Two jaws of a subsea tool turn on each other through 50°, at a hinge made of two steel ears side by side, each 8 mm thick. Each ear has a flanged polymer bush with a 16.06 mm bore and a 1 mm flange on its outer side, and the ears need 0.5 mm of play between them and 0.5 mm at the end. This part joins them and, with its twin at the other end of the tool, sets the hinge's axis. It carries up to 1.6 kN across and next to nothing along. Outside the outer ear a towing lug, held by four M8 screws, leaves a space 26 mm in diameter and 14 mm deep; it may be taken off to free the pin. It must come out with hand tools after months in sea water; eight are needed a year.

A headed pin with a spring clip needs no thread of its own that could seize. It is turned from cold-drawn 316 bar to 15.96 mm, which gives 0.1 mm of clearance in the bushes.

The grip is 19 mm: two ears, two flanges and two gaps of 0.5 mm. A 12 mm groove behind it takes a standard DIN 6799 clip, and 3 mm of pin beyond keeps the groove's shoulder strong. The end has a 1 mm chamfer to find the second bush.

The head is 22 mm in diameter and 3 mm high, so it fits under the towing lug. The clip is on the inner side, where there is room to pull it. The lug must come off before the pin is drawn: under it the head can move out by only 14 - 1 - 3 = 10 mm, and the pin needs 23.3 mm to leave both bushes. The lug's four screws could seize, so they must go in with medium-strength thread lock, which keeps sea water out of the threads and still yields to a hex key.

Load doesn't decide the diameter. 1.6 kN over 200 mm² is 8 MPa of shear, and 1,600 / (16 × 9) = 11 MPa on a bush. The wide bearing keeps wear, and so play at the jaws, low.

CAD program (OpenSCAD, mm):

```openscad
// Hinge pin.

$fn = 96;

BUSH_FLANGE_T = 1;
END_PLAY = 0.5;
EAR_T = 8;
HINGE_D = 16;
HINGE_PLAY = 0.04;
PIN_HEAD_D = 22;
PIN_HEAD_T = 3;
PIN_END = 3;
CLIP_GROOVE = 12;
CLIP_T = 1.3;
PIN_GRIP = 2 * (EAR_T + BUSH_FLANGE_T + END_PLAY);

HINGE_PIN_L = PIN_GRIP + CLIP_T + PIN_END;
d = HINGE_D - HINGE_PLAY;
grip = PIN_GRIP;
length = HINGE_PIN_L;

groove_end = grip + CLIP_T + 0.05;

// Revolves an outline of [diameter, z] into a solid.
module turned(outline) {
    rotate_extrude()
        polygon([for (p = outline) [p[0] / 2, p[1]]]);
}

turned([
    [0, -PIN_HEAD_T],
    [PIN_HEAD_D, -PIN_HEAD_T],
    [PIN_HEAD_D, 0],
    [d, 0],
    [d, grip],
    [CLIP_GROOVE, grip],
    [CLIP_GROOVE, groove_end],
    [d, groove_end],
    [d, length - 1],
    [d - 2, length],
    [0, length]
]);
```
